At the end of a robot's arm an air cylinder turns the tool through 90°. Please design the toothed rod between the cylinder and the wrist's gear.

The gear has 32 straight teeth of module 1, 20° pressure angle, and is 12 mm wide. Its axis is the datum and lies level. Your rod moves vertically, with its own axis 19 mm behind the gear's. It slides in a bronze bush bored 12.05 mm. From above comes the cylinder's piston rod, 12 mm in diameter, with an M6 thread 12 mm deep in its end. The piston rod can turn freely. Its end face travels from 11.4 mm to 36.5 mm above the datum. Below the datum you may use 35 mm.

The cylinder pushes and pulls with up to 430 N, at every shot, three shifts a day. Lubrication is grease. We build 300 a year.

A quarter turn of a 32-tooth, module 1 gear takes 25.1 mm of rack. The gear's pitch radius is 16 mm, so the pitch line lies 3 mm off the rod's axis. Twelve tooth gaps cover the stretch that passes the gear. The toothed body is 42 mm long and reaches 30.6 mm below the datum at its lowest. The lower edge of its toothed flat has a 0.3 mm chamfer. Left square, that edge would cut about 0.07 mm into a gear tooth when the rod is at its highest; chamfered, it clears the tooth by about 0.1 mm.

The body is a 12 mm round, so the bush guides it on its back and takes the gear's push of 430 × tan 20° = 157 N. At the tooth roots 7.75 mm of the diameter remains.

An M6 stud, 10 mm long, is turned in one piece with the body. Its relief neck of 4.6 mm carries 430 / 16.6 = 26 MPa. As the piston rod turns freely, the teeth find the gear wherever the thread tightens. For the same reason the rod could unscrew under the push and pull, so the stud is set, free of grease, with medium thread locker.

16MnCr5 gives hard teeth and a hard sliding surface over a tough core. Turning comes first, then flat and teeth, then case-hardening and grinding; the stud is kept soft.

The part in build123d (millimetres):

```python
"""Wrist rack. The origin is on the rod's own axis, at the shoulder under the stud; z is up and the gear is toward -y.
With the rod at its lowest, the origin is 11.4 above the gear's axis."""

import math
from build123d import *

X = Vector(1, 0, 0)
Y = Vector(0, 1, 0)
CUT = Mode.SUBTRACT
PRESSURE = 20
ROD_D = 12
ROD_THREAD = 6
ROD_HOME = 7
ROD_TRAVEL = 26.6
ROD_OUT = ROD_HOME + ROD_TRAVEL
WRIST_RACK_H = 3
WRIST_RACK_L = 42
WRIST_RACK_CHAMFER = 0.3  # on the toothed flat's lower edge, which clears a gear tooth with it when the rod is at its highest
WRIST_STUD = 10
HOUSING_TOP = 45


def both(half):
    return -half, half


def across(axis, at):
    """The sketch plane square to an axis. Its coordinates are (y, z), (x, z) or (x, y)."""
    return Plane.YZ.offset(at) if axis == X else Plane.XZ.offset(-at) if axis == Y else Plane.XY.offset(at)


def pad(axis, span, outline, mode=Mode.ADD):
    """Extrudes an outline of (u, v) or (u, v, radius) corners over a span of an axis."""
    with BuildSketch(across(axis, span[0])) as sketch:
        Polygon(*[c[:2] for c in outline], align=None)
        for u, v, radius in (c for c in outline if len(c) > 2 and c[2]):
            fillet(sketch.vertices().sort_by_distance((u, v, 0))[0], radius)
    extrude(sketch.sketch, amount=span[1] - span[0], dir=axis, mode=mode)


def turned(profile, mode=Mode.ADD):
    """Revolves (radius, z) corners about z."""
    with BuildSketch(Plane.XZ) as sketch:
        Polygon(*profile, align=None)
    revolve(sketch.sketch, Axis.Z, mode=mode)


def tooth_gap(module, centre, pitch_line, helix=0.0):
    """One gap of a rack whose teeth point to +v, from tip to tip."""
    half = lambda h: (math.pi * module / 4 + h * math.tan(math.radians(PRESSURE))) / math.cos(math.radians(helix))
    return [(centre + side * half(h), pitch_line + h) for side, h in ((-1, module), (-1, -1.25 * module), (1, -1.25 * module), (1, module))]


WRIST_RACK_Z = HOUSING_TOP - ROD_OUT  # the rack's shoulder over the gear's axis, at its lowest
WRIST_GAPS = [k * math.pi - WRIST_RACK_Z for k in range(-9, 3)]


def wrist_rack_profile():
    """(radius, z) from the stud's tip down; the stud ends in a relief."""
    stud, neck, r = ROD_THREAD / 2, ROD_THREAD / 2 - 0.7, ROD_D / 2
    return [(stud - 0.6, WRIST_STUD), (stud, WRIST_STUD - 0.6), (stud, 2), (neck, 2), (neck, 0), (r, 0), (r, 0.5 - WRIST_RACK_L), (r - 0.5, -WRIST_RACK_L)]


teeth = [(-y, z) for centre in WRIST_GAPS for z, y in tooth_gap(1, centre, WRIST_RACK_H)]
with BuildPart() as bar:
    turned([(0, WRIST_STUD), *wrist_rack_profile(), (0, -WRIST_RACK_L)])
    pad(X, both(ROD_D), [(-ROD_D, -WRIST_RACK_L), (WRIST_RACK_CHAMFER - WRIST_RACK_H - 1, -WRIST_RACK_L),
                         (-WRIST_RACK_H - 1, WRIST_RACK_CHAMFER - WRIST_RACK_L), *teeth, (-WRIST_RACK_H - 1, 0), (-ROD_D, 0)], CUT)

result = bar.part
```
